This lever of a pair of bypass pruning shears holds the stem while the blade slices past in front. Datum: pivot centre, shears latched; x to the jaws, y to this lever's handle, z = 0 the shear plane.

- Blade edge: from (5.4, -12), heading 30° down, radius 28 for 30°, then 43.5 to x = 56. This lever stops it 2° past latched, at its heel face (-11, 10.6) to (-17.5, 6.5), and 40° open, at its rear shoulder (-6.2, -6.5) to (-5.5, -8.9).
- Bolt: 6 mm square neck, must slide, not turn; washer at z = -5.5.
- Spring: 8.8 mm inside, 11 outside, along y from (-28.3, 14.5).
- Latch: 1.2 mm wire loop, 4 mm wide inside, pulls 22 N toward -y at (-41.7, 6.4).
- Hand: 300 N at x = -100, through a grip centred on y = 18.

Wet, sappy work. 100,000 a year.

A hook, a bow round the spring and a handle in one piece suit a drop forging. I choose 42CrMo4 at 48 HRC, because the hook's throat is the worst place: I estimate 940 MPa there, against a yield of about 1,400, still to be tested.

The parting lies in the shear plane, so the 14 mm spring peg and the 3 mm thick catch leave the dies. The handle is 11 mm deep with 7° of draft.

The joint face, both stops and the counter-edge are milled. The counter-edge is concave on a 35 mm radius, so the convex blade crosses it from heel to tip. Behind a 2 mm land runs a 0.3 mm deep sap groove, open to the hook's back. Round the pivot the face is 0.2 mm hollow to a radius of 11 mm, so the blade rides behind the bolt and its edge is pressed on.

A broached 6.1 mm square lets the bolt slide but turn less than 2° either way. The tang's end bends inward to hold the grip.

The part in CadQuery (millimetres):

```python
"""Hook lever."""

import math
import cadquery as cq

SQUEEZE = 2
DRAFT, EDGE_R = 7, 1.5
HALF = 5.5  # half the depth of a handle, and the hook's thickness
CLEAR = HALF + 1  # height that passes over a forging
RAMP = 55
BOW_INSIDE = [(-19.6, 11.5, 10), (-26.5, 19.8, 6.5), (-40.2, 9.8, 16)]
TANG_OUTLINE = [(-124.6, 17.5, 11), (-137, 13.1, 2.9), (-139, 18.7, 2.9), (-125.4, 23.5, 17)]
BOW_OUTSIDE = [(-44.3, 16.2, 9), (-23.9, 31, 14.5)]
HANDLE = BOW_INSIDE + TANG_OUTLINE + BOW_OUTSIDE
LAND, RELIEF = 2, 0.2  # width that is left along the counter-edge, and depth of the hollow round the pivot
RIDE_R = 11  # the hook is hollow this far round the pivot
HEEL = [(-11, 10.6), (-18.8, 5.6)]  # the milled face that ends the squeeze
LUG_R = 0.6
HOOK_STOP = [(-4, -6.7), (8.7, -15.1)]  # the milled face that ends the opening
STOP_PAD = [(-2.6, -9, 1), (3.3, -12.9, 1), (5.2, -10, 1), (-0.7, -6, 1)]  # carries that face
HOOK = [(-9.6, 8.7, 13), (7.5, 8.3, 7), (8, -3.9, 4), (35.9, -10.9, 35), (53.6, 7.9, 2.6),
        (58.5, 4.9, 2.6), (43.5, -15, 42), (12.9, -17.5, 24), (-5.4, -5.4, 6), (-19.2, -4.8, 2.5)]  # behind the blade, all but the tip
COUNTER_AT, COUNTER_R, COUNTER_ARC = (24.8, 27.1), 35, (-114, 84)  # the milled counter-edge, which the blade crosses from heel to tip: centre, radius, start and sweep
FLANK = [(-2, -0.6), (0.2, -2.1), (0.5, -4.5), (2.5, -CLEAR), (-2, -CLEAR)]  # (outward, z): the forging falls back under that edge
SAP_ARC, SAP_W, SAP_DEPTH = (-123, 73), 8, 0.3  # the sap groove behind its land is open to the hook's back
CATCH = [(-36.5, 14.5, 1.3), (-40.2, 13, 1.3), (-40.7, 6.35, 0.9), (-42.2, 6.35, 0.8), (-43, 7.3, 1), (-46.3, 5.9, 1.4), (-43.5, 2.6, 2.5), (-37.4, 2.6, 4.5)]
CATCH_T, CATCH_R = 3, 1
STOP_H = 2  # height of the heel's face, its shoulder and the stop pad
SPRING_X, SEAT_Y, SEAT_D, SEAT_DEPTH = -28.3, 14.5, 10.6, 5.5
PEG_D = 8.2
PEG_TIP_D = 6.4
HOOK_PEG = 14
SQUARE = 6.1
SQUARE_R = 1.2


def slope(angle):
    return math.tan(math.radians(angle))


def turned(point, angle):
    x, y = point
    c, s = math.cos(math.radians(angle)), math.sin(math.radians(angle))
    return cq.Vector(x * c - y * s, x * s + y * c)


def outline(corners, z=0, inset=0):
    """A wire at height z through corners (x, y, radius), which run anticlockwise."""
    up = cq.Vector(0, 0, 1)
    points = [cq.Vector(x, y, z) for x, y, _ in corners]
    arcs = []
    for a, b, c, (_, _, radius) in zip(points[-1:] + points, points, points[1:] + points[:1], corners):
        before, after = (b - a).normalized(), (c - b).normalized()
        half_turn = before.getAngle(after) / 2
        reach = radius * math.tan(half_turn)
        rise = radius * (1 / math.cos(half_turn) - 1)
        arcs.append((
            b - before * reach + up.cross(before) * inset,
            b + (after - before).normalized() * rise + up.cross(before + after).normalized() * inset,
            b + after * reach + up.cross(after) * inset,
        ))
    edges = []
    for last, arc in zip(arcs[-1:] + arcs, arcs):
        edges += [cq.Edge.makeLine(last[2], arc[0]), cq.Edge.makeThreePointArc(*arc)]
    return cq.Wire.assembleEdges(edges)


def drafted(corners, half, radius):
    """A body drafted both ways from the parting at z = 0, with round edges."""
    sections = [outline(corners), outline(corners, half, half * slope(DRAFT))]
    return (
        cq.Workplane(obj=cq.Solid.makeLoft(sections, True))
        .faces(">Z").edges().fillet(radius)
        .mirror("XY", union=True)
    )


def recess(points, z, lean):
    """The room above a floor at z, whose walls lean outward."""
    return cq.Workplane("XY", origin=(0, 0, z)).polyline(points).close().extrude(CLEAR - z, taper=-lean)


def peg(length):
    """The spring's seat and peg on the hook lever's side."""
    rim = SEAT_Y + (SEAT_D - PEG_D) / 2 * slope(DRAFT)
    half = (
        cq.Sketch()
        .polygon([(0, SEAT_Y - length), (PEG_TIP_D / 2, SEAT_Y - length + PEG_TIP_D / 2 * slope(DRAFT)), (PEG_D / 2, SEAT_Y),
                  (SEAT_D / 2, rim), (SEAT_D / 2, SEAT_Y + SEAT_DEPTH), (0, SEAT_Y + SEAT_DEPTH), (0, SEAT_Y - length)])
        .vertices(">>Y[1]").fillet(EDGE_R)
    )
    return (
        cq.Workplane("XY")
        .placeSketch(half)
        .revolve(360, (0, 0, 0), (0, 1, 0))
        .translate((SPRING_X, 0, 0))
    )


def hook_slot(outward, angles):
    """Plan of a slot along an arc beside the counter-edge."""
    start, sweep = angles
    middle, end = start + sweep / 2, start + sweep
    radius = COUNTER_R + outward
    inner, outer = radius - SAP_W / 2, radius + SAP_W / 2

    def at(out, along, angle):
        return cq.Vector(COUNTER_AT) + turned((out, along), angle)

    first = at(inner, 0, start)
    return (
        cq.Workplane("XY")
        .moveTo(first.x, first.y)
        .threePointArc(at(inner, 0, middle), at(inner, 0, end))
        .threePointArc(at(radius, SAP_W / 2, end), at(outer, 0, end))
        .threePointArc(at(outer, 0, middle), at(outer, 0, start))
        .threePointArc(at(radius, -SAP_W / 2, start), first)
        .close()
    )


def beside(line, distance):
    """A line's two points, moved to its right."""
    a, b = (cq.Vector(p) for p in line)
    right = (b - a).normalized().cross(cq.Vector(0, 0, 1))
    return [p + right * distance for p in (a, b)]


def hook_joint():
    """Plan of the hook lever's joint face. Its first side is the shoulder that the blade's heel meets."""
    a, b = (turned(p, -SQUEEZE) for p in HEEL)
    return [a * 2 - b, b + (b - a) * 0.3, cq.Vector(-21, -25), cq.Vector(70, -25), cq.Vector(70, 20)]


def hook_blank():
    """The hook lever before its joint face, stop, counter-edge, groove and hole."""
    flank = cq.Sketch().polygon([*FLANK, FLANK[0]]).vertices(">>Y[1]").fillet(EDGE_R)
    under_edge = (
        cq.Workplane("XZ", origin=(COUNTER_R, 0, 0))
        .placeSketch(flank)
        .revolve(COUNTER_ARC[1], (-COUNTER_R, 0, 0), (-COUNTER_R, 1, 0))
        .rotate((0, 0, 0), (0, 0, 1), COUNTER_ARC[0])
        .translate((*COUNTER_AT, 0))
    )
    return (
        drafted((HANDLE + HOOK)[::-1], HALF, EDGE_R)
        .cut(recess(hook_joint(), STOP_H, RAMP))
        .cut(under_edge)
        .union(drafted(CATCH, CATCH_T / 2, CATCH_R))
        .union(drafted(STOP_PAD, STOP_H, LUG_R))
        .union(peg(HOOK_PEG))
    )


lever = (
    hook_blank()
    .cut(cq.Workplane("XY").polyline(hook_joint()).close().extrude(CLEAR))
    .cut(cq.Workplane("XY").polyline([*HOOK_STOP, *beside(HOOK_STOP, 3)[::-1]]).close().extrude(CLEAR, both=True))
)
# The counter-edge, the hollow round the pivot, then the sap groove
lever = (
    lever
    .cut(hook_slot(-SAP_W / 2, COUNTER_ARC).extrude(CLEAR, both=True))
    .cut(cq.Workplane("XY").circle(RIDE_R).extrude(RELIEF, both=True))
    .cut(hook_slot(LAND + SAP_W / 2, SAP_ARC).extrude(SAP_DEPTH, both=True))
    .cut(cq.Workplane("XY").rect(SQUARE, SQUARE).extrude(-CLEAR).edges("|Z").fillet(SQUARE_R))
)

result = lever
```
